- Carries a 2.5 kg vacuum motor and a depth camera ahead of a plastic tank, inside a robot's nose; 300 a year.
- Datum: the line where the tank's front, sloping back at 69°, meets its floor. Four M6 inserts in that slope: 190 mm to each side, 41 and 101 up. They may be off by 2 mm.
- Motor: axis 130 ahead, on three rubber buffers with M6 threads, on a 168 mm circle.
- Camera: 112 wide, its back 302 ahead and upright, two M4 screws 80 apart, 116 up, cable in the middle.
- A cover's floor, 3 mm thick, its underside climbing 2.2° forward from 1 mm above the datum, is screwed on from below by two M4 screws, 120 to each side, 190 ahead.
- A small hub needs two M5 fixings, 116 apart, beside the motor.
- Two 8 mm cables rise 170 to the left, close to the tank.
- Jolts of 3 g, with about 5 kg in all.

One folded sheet can serve all three faces: a back on the tank's slope, a floor for the motor and an upright tab for the camera. It is 3 mm S235, laser-cut, folded and powder-coated.

The back is 410 mm wide, to reach the four inserts. Their holes are 12 mm under heavy washers, so the tray can be set to a tank that is off by 2 mm. At 3 g, 5 kg some 150 mm out gives 22 N m at the fold. With the 48 mm cable opening taken off, the section is 362 × 3² / 6 = 543 mm³, so 41 MPa.

The floor narrows to 280 mm under the motor and to 116 ahead of it, just wider than the camera, and turns up behind that.

A 3 mm sheet is thin for threads, so studs for motor and hub and nuts for the cover are pressed in. That leaves nothing loose to hold from behind.

CAD program (CadQuery, mm):

```python
"""Motor tray. Inside the upper nose: carries the vacuum motor and the depth camera, and the cover's floor is screwed to it.

The origin lies on the ground under the middle of the robot's drive axle; -y is ahead, +x left and z up.
The brief's datum line is at y = -269.9, z = 694.
"""

import math
import cadquery as cq

SIDES = (1, -1)  # left, right
CLEAR = {3: 3.4, 4: 4.5, 5: 5.5, 6: 6.6, 8: 9, 10: 11, 12: 13}  # clearance holes
CLINCH = {4: 5.4, 5: 6.4, 6: 8.7}  # holes for self-clinching nuts
THIN = 3
SEAM_Z = 686
SEAM_GAP = 8
UPPER_Z = SEAM_Z + SEAM_GAP
SLANT = 69
BEVEL_FRONT_Y = -273
HARNESS_X = 170
COVER_WALL = 3
FLOAT_HOLE = 12
WINDOW_Z = 810
WINDOW_Y = -604
BROW_RISE = 2.2
TRAY_BOLT_X = 190
CABLE_HOLE = 12
VACUUM_Y = -400
CAMERA_Y = WINDOW_Y + 32
HUB_LENGTH = 100


def sin(angle):
    return math.sin(math.radians(angle))


def cos(angle):
    return math.cos(math.radians(angle))


def tan(angle):
    return math.tan(math.radians(angle))


def slant_y(z, at_seam=BEVEL_FRONT_Y):
    """Where the tanks' slanting front lies at height z."""
    return at_seam + (z - SEAM_Z) / tan(SLANT)


def slant(x, z):
    """On the dirty tank's slanting front."""
    return cq.Plane((x, slant_y(z), z), xDir=(1, 0, 0), normal=(0, -sin(SLANT), cos(SLANT)))


BROW = cq.Plane((0, slant_y(UPPER_Z), UPPER_Z + 1), xDir=(1, 0, 0), normal=(0, sin(BROW_RISE), cos(BROW_RISE)))


def section(depth):
    """The (y, z) corners of the bent sheet, at a depth from its outer face."""
    rear = slant(0, 808)
    back = rear.origin + rear.zDir * depth
    floor = BROW.origin + BROW.zDir * (COVER_WALL + depth)
    knee = back + rear.yDir * ((floor - back).dot(BROW.zDir) / rear.yDir.dot(BROW.zDir))
    front_y = CAMERA_Y + depth
    toe_z = knee.z + (knee.y - front_y) * tan(BROW_RISE)
    return [(back.y, back.z), (knee.y, knee.z), (front_y, toe_z), (front_y, WINDOW_Z + 16)]


# The bent sheet
outer, inner = section(0), section(THIN)
tray = cq.Workplane("YZ").polyline(outer + inner[::-1]).close().extrude(TRAY_BOLT_X + 15, both=True)
for corners, radius in ((outer, 2 * THIN), (inner, THIN)):
    for y, z in corners[1:3]:
        tray = tray.edges(cq.selectors.NearestToPointSelector((0, y, z))).fillet(radius)

# Its outline, seen square to the brow
half = [(TRAY_BOLT_X + 15, 100), (TRAY_BOLT_X + 15, -60), (140, -130), (140, -215), (58, -275), (58, -330)]
outline = (
    cq.Sketch()
    .polygon(half + [(-x, y) for x, y in reversed(half)] + half[:1])
    .vertices(cq.selectors.BoxSelector((-210, -220, -1), (210, -50, 1)))
    .fillet(20)
    .reset()
    .vertices(cq.selectors.BoxSelector((-60, -280, -1), (60, -270, 1)))
    .fillet(10)
    .reset()
)
tray = tray.intersect(cq.Workplane(BROW).workplane(offset=-10).placeSketch(outline).extrude(200))

# the harness
harness = cq.Workplane(BROW).center(HARNESS_X - 6, -36).rect(32, 16).offset2D(8).extrude(20)

# Tray bolts, at z = 735 and 795
tray_bolts = (
    cq.Workplane(slant(0, 765))
    .rarray(2 * TRAY_BOLT_X, 60 / sin(SLANT), 2, 2)
    .circle(FLOAT_HOLE / 2)
    .extrude(8, both=True)
)

# Depth camera
camera_origin = (0, CAMERA_Y, WINDOW_Z)
camera_screws = (
    cq.Workplane("XZ", origin=camera_origin)
    .pushPoints([(s * 40, 0) for s in SIDES])
    .circle(CLEAR[4] / 2)
    .extrude(8, both=True)
)
camera_cable = cq.Workplane("XZ", origin=camera_origin).circle(CABLE_HOLE / 2).extrude(8, both=True)

# Cover's floor
brow_screws = (
    cq.Workplane(BROW)
    .pushPoints([(s * 120, -190) for s in SIDES])
    .circle(CLINCH[4] / 2)
    .extrude(8, both=True)
)

# Vacuum motor's buffers and the head hub
VACUUM = cq.Plane(
    BROW.toWorldCoords((0, VACUUM_Y - BROW.origin.y, COVER_WALL + THIN)), xDir=BROW.xDir, normal=BROW.zDir
)
buffers = cq.Workplane(VACUUM).polarArray(84, 90, 360, 3).circle(6 / 2).extrude(8, both=True)
hub_screws = (
    cq.Workplane(VACUUM)
    .pushPoints([(112, 36 + s * (HUB_LENGTH / 2 + 8)) for s in SIDES])
    .circle(5 / 2)
    .extrude(8, both=True)
)

for cutter in (harness, tray_bolts, camera_screws, camera_cable, brow_screws, buffers, hub_screws):
    tray = tray.cut(cutter)

result = tray
```
